Please design the ring that keeps a track's idler wheel centred between its two side plates, one ring at each end of the wheel.

The plates' inner faces are 160 mm apart. The wheel with its bearings is 150 mm wide, and the bearings' inner rings lie flush with its ends. Their bore is 35 mm and their outside 49.6 mm; everything beyond that diameter turns. The axle is 34.98 mm in diameter as far as the plates, where it passes through a horizontal slot 20.4 mm high. The ring must bear on the plate above and below that slot.

When the robot skids round, up to 4 kN pushes the wheel sideways. The axle's end bolts must not preload the bearings. Wet and gritty; 320 a year.

Each side has 5 mm to fill. I make the ring 4.9 mm long, so that the wheel floats by 0.2 mm in all and tightening the end bolts can't load the bearings.

The outside is 45 mm. That stays inside the 49.6 mm inner ring, clear of what turns, yet reaches 12 mm past the slot's edges above and below. About 360 mm² then rests on the plate, and 4 kN presses it with 11 MPa. The bore is 35.2 mm, which slides over the axle by hand.

S355 tube, turned and parted off, is enough at that pressure. Zinc plating keeps rust off. All edges have a 0.3 mm chamfer so that no burr tilts the ring.

The part in CadQuery (millimetres):

```python
"""Idler spacer."""

import cadquery as cq

WHEEL_L = 150
IDLER_AXLE_D = 35
PLATE_GAP = 160

axle = IDLER_AXLE_D
outside = 45

length = (PLATE_GAP - WHEEL_L) / 2 - 0.1  # the wheel floats, so the bolts put no thrust on its bearings
spacer = (
    cq.Workplane("XY")
    .circle(outside / 2)
    .circle((axle + 0.2) / 2)
    .extrude(length)
    .faces("|Z")
    .edges()
    .chamfer(0.3)
)

result = spacer
```
